A technician frees an SFP+ plug by pulling this part straight back 2.5 mm, then draws the plug out by it with up to 12.5 N; ports are 14.25 mm apart. In mm from the plug's stop (x forward) and underside (z up), it runs in a pocket between a roof at z = 1.15 and a sleeve at z = −0.8: 8.9 wide from x = −9.25 to −0.8, with a 5.0 wide mouth behind, ending at x = −10. Two springs, 1.36 inside and 5.8 long at rest, lie at y = ±3.4, z = 0.175 against the pocket's rear wall. It carries a 0.25 thick steel slider at the same height, whose 5.5 wide tail has two 1.5 holes at x = −13; ahead of x = −6.5 its 2.4 wide leaf must bend 1 downward. The sleeve has a notch for the cage's latch tab, 5.4 wide from x = −3 to the stop, and this part must leave the tab room there too. The cord's boot, on the axis z = 5, tapers from 6.6 diameter to 4.6 at x = −47. We need 200,000 a year.

PA6 is moulded over the slider's tail and flows through its holes, so no separate fastening is needed.

The tab leaves the pocket under the boot and rises round it as a loop. Its window is 7.6 mm wide at the narrowest, at least 0.5 mm clear of the boot each side. The grip lies above the boot, 14 mm wide and 13 mm long, with grooves for the finger. The window ends at x = −41, ahead of the boot's tip, so its edge cannot catch there.

Inside, a 4.7 mm wide shoe carries wings 8.6 mm wide, which the springs hold against the front wall. Pins of 1.2 mm carry the springs and meet the rear wall after 2.5 mm. Drawing the plug out at 12.5 N then puts about 10 MPa on their 0.9 mm tips. When pulled, 6.6 mm of shoe is still guided.

A relief under the shoe gives the leaf room to bend.

The part in CadQuery (millimetres):

```python
"""Pull tab."""

import math

import cadquery as cq

HEAD_L = 10
HEAD_Z0 = -0.8
LEAD_L, LEAD_H = 0.4, 0.25  # lead-ins for the sleeve
CORE_DRAFT = 2
PLAY = 0.05
FIT = 0.1
SLIDER_T, SLIDER_Z, SLIDER_CORNER = 0.25, 0.05, 0.2
SLIDER_TOP = SLIDER_Z + SLIDER_T
STROKE = 2.5
LEAF_X0, LEAF_X1, LEAF_W, LEAF_GAP = -6.5, -0.5, 2.4, 0.15  # the slider bends ahead of LEAF_X0
TAIL_X0, TAIL_X1, TAIL_W, KEY_HOLES, KEY_HOLE_D = -15, -11, 5.5, [(-13, -1.3), (-13, 1.3)], 1.5
SHOE_W, SHOE_TOP, SHOE_R, WING_X0, WING_X1, WING_W = 4.7, 1, 0.5, -3.4, -0.9, 8.6
SPRING_L = 5.8
SPRING_Y = 3.4
PIN_D = 1.2
SPRING_X, SPRING_Z = WING_X0 - SPRING_L, SLIDER_Z + SLIDER_T / 2
TAB_T, TAB_BEND_R, TAB_FLARE_R, TAB_END_R, WINDOW_R, TAB_EDGE_R = 1.5, 8, 20, 2.5, 1.2, 0.4
TAB_END_X, GRIP_X, GRIP_Z, GRIP_W, LOOP_X, ROOT_X = -54, -41, 8.5, 14, -30, -19
TAB_SIDE = [(-HEAD_L, 0), (ROOT_X, 0), (LOOP_X - 1, GRIP_Z), (TAB_END_X, GRIP_Z)]  # x, z of its middle
TAB_PLAN = [(-HEAD_L - SHOE_R, 5.3), (ROOT_X, 5.6), (LOOP_X, GRIP_W / 2), (TAB_END_X, GRIP_W / 2)]  # x, half width
TAB_WINDOW = [(ROOT_X, 3.8), (LOOP_X, 5.4), (GRIP_X, 5.4)]  # x, half width
GROOVES, GROOVE_PITCH, GROOVE_W, GROOVE_L, GROOVE_DEPTH = 7, 1.4, 0.8, 10, 0.25
NOTCH_L = 3
NOTCH_W = 5.4


def both_sides(points):
    return [*points, *[(x, -y) for x, y in reversed(points)]]


def outline(points):
    """A symmetrical sketch, from points (x, half width)."""
    return cq.Sketch().polygon([*both_sides(points), points[0]])


def prism(sketch):
    """An upright block through the whole tab."""
    return cq.Workplane("XY", origin=(0, 0, -GRIP_Z)).placeSketch(sketch).extrude(3 * GRIP_Z)


def bend(*points):
    """Selects the strip's edges across the given x, z points."""
    first, second = [cq.selectors.NearestToPointSelector((x, 0, z)) for x, z in points]
    return first + second


# The bent strip
slope = math.atan2(GRIP_Z, ROOT_X - (LOOP_X - 1))
miter = TAB_T / 2 * math.tan(slope / 2)
shifts = (0, miter, miter, 0)
lower = [(x - s, z - TAB_T / 2) for (x, z), s in zip(TAB_SIDE, shifts)]
upper = [(x + s, z + TAB_T / 2) for (x, z), s in zip(TAB_SIDE, shifts)]
tab = (
    cq.Workplane("XZ", origin=(0, GRIP_W, 0))
    .polyline(lower + upper[::-1])
    .close()
    .extrude(2 * GRIP_W)
    .edges(bend(upper[1], lower[2]))
    .fillet(TAB_BEND_R)
    .edges(bend(lower[1], upper[2]))
    .fillet(TAB_BEND_R + TAB_T)
)

# Its outline and window
plan = (
    outline(TAB_PLAN)
    .vertices(">>X[1] or >>X[2]")
    .fillet(TAB_FLARE_R)
    .reset()
    .vertices("<X")
    .fillet(TAB_END_R)
    .reset()
)
window = (
    outline(TAB_WINDOW)
    .vertices(">>X[1]")
    .fillet(TAB_FLARE_R)
    .reset()
    .vertices("<X or >X")
    .fillet(WINDOW_R)
    .reset()
)
tab = tab.intersect(prism(plan)).cut(prism(window))

# Rounded edges all along the upright walls, except at the shoe
root, half = TAB_PLAN[0][0], SHOE_W / 2
tab = (
    tab.faces()
    .filter(lambda f: abs(f.normalAt().z) < 0.5 and f.Center().x < root - PLAY)
    .edges("not |Z")
    .fillet(TAB_EDGE_R)
)

grooves = (
    cq.Workplane("XY", origin=((GRIP_X + TAB_END_X) / 2, 0, GRIP_Z + TAB_T / 2))
    .rarray(GROOVE_PITCH, 1, GROOVES, 1)
    .rect(GROOVE_W, GROOVE_L)
    .extrude(-GROOVE_DEPTH, taper=45)
)
tab = tab.cut(grooves)

# The shoe, which runs between base and sleeve with its wings at the far end
shoe = (
    cq.Workplane("XY", origin=(0, 0, -TAB_T))
    .polyline(both_sides([(TAIL_X0, -WING_W / 2), (root, -WING_W / 2), (root, -half),
                          (WING_X0, -half), (WING_X0, -WING_W / 2), (WING_X1, -WING_W / 2)]))
    .close()
    .extrude(2 * TAB_T)
    .edges("|Z and >X")
    .fillet(2 * FIT)
)
for x, r in ((root, SHOE_R), (WING_X0, LEAF_GAP)):
    corners = cq.selectors.BoxSelector((x - PLAY, -half - PLAY, -PLAY), (x + PLAY, half + PLAY, PLAY))
    shoe = shoe.edges(corners).fillet(r)
shoe_side = (
    cq.Workplane("XZ", origin=(0, WING_W, 0))
    .polyline([(TAIL_X0, -TAB_T / 2), (WING_X1 - LEAD_L, -TAB_T / 2), (WING_X1 + LEAD_L, 2 * LEAD_H - TAB_T / 2),
               (WING_X1 + LEAD_L, SHOE_TOP), (TAIL_X1, SHOE_TOP), (TAIL_X0, TAB_T / 2)])
    .close()
    .extrude(2 * WING_W)
)
tab = tab.union(shoe_side.intersect(shoe))

# The room under the shoe in which the leaf bends, and the room for the cage's latch tab
for x, width in ((LEAF_X0, LEAF_W + 2 * LEAF_GAP), (-NOTCH_L, NOTCH_W)):
    relief = (
        cq.Workplane("XY", origin=(x / 2, 0, HEAD_Z0))
        .rect(-x, width + 2 * PLAY)
        .extrude(SLIDER_TOP - HEAD_Z0, taper=CORE_DRAFT)
    )
    tab = tab.cut(relief)

# A pin carries each spring, and ends the stroke on the pocket's wall
for y in (-SPRING_Y, SPRING_Y):
    pin = (
        cq.Workplane("XY", origin=(0, y, SPRING_Z))
        .polyline([(SPRING_X + STROKE, 0), (SPRING_X + STROKE, (PIN_D - 0.3) / 2),
                   (SPRING_X + STROKE + 0.3, PIN_D / 2), (WING_X0, PIN_D / 2), (WING_X0, 0)])
        .close()
        .revolve(360, (0, 0, 0), (1, 0, 0))
    )
    tab = tab.union(pin)

# The slider's tail and leaf, which the tab encloses
slider = (
    cq.Workplane("XY", origin=(0, 0, SLIDER_Z))
    .polyline(both_sides([(TAIL_X0, TAIL_W / 2), (TAIL_X1, TAIL_W / 2), (TAIL_X1, LEAF_W / 2), (LEAF_X1, LEAF_W / 2)]))
    .close()
    .extrude(SLIDER_T)
    .edges("|Z")
    .fillet(SLIDER_CORNER)
    .faces(">Z")
    .workplane(origin=(0, 0, 0))
    .pushPoints(KEY_HOLES)
    .hole(KEY_HOLE_D)
)
tab = tab.cut(slider)

result = tab
```
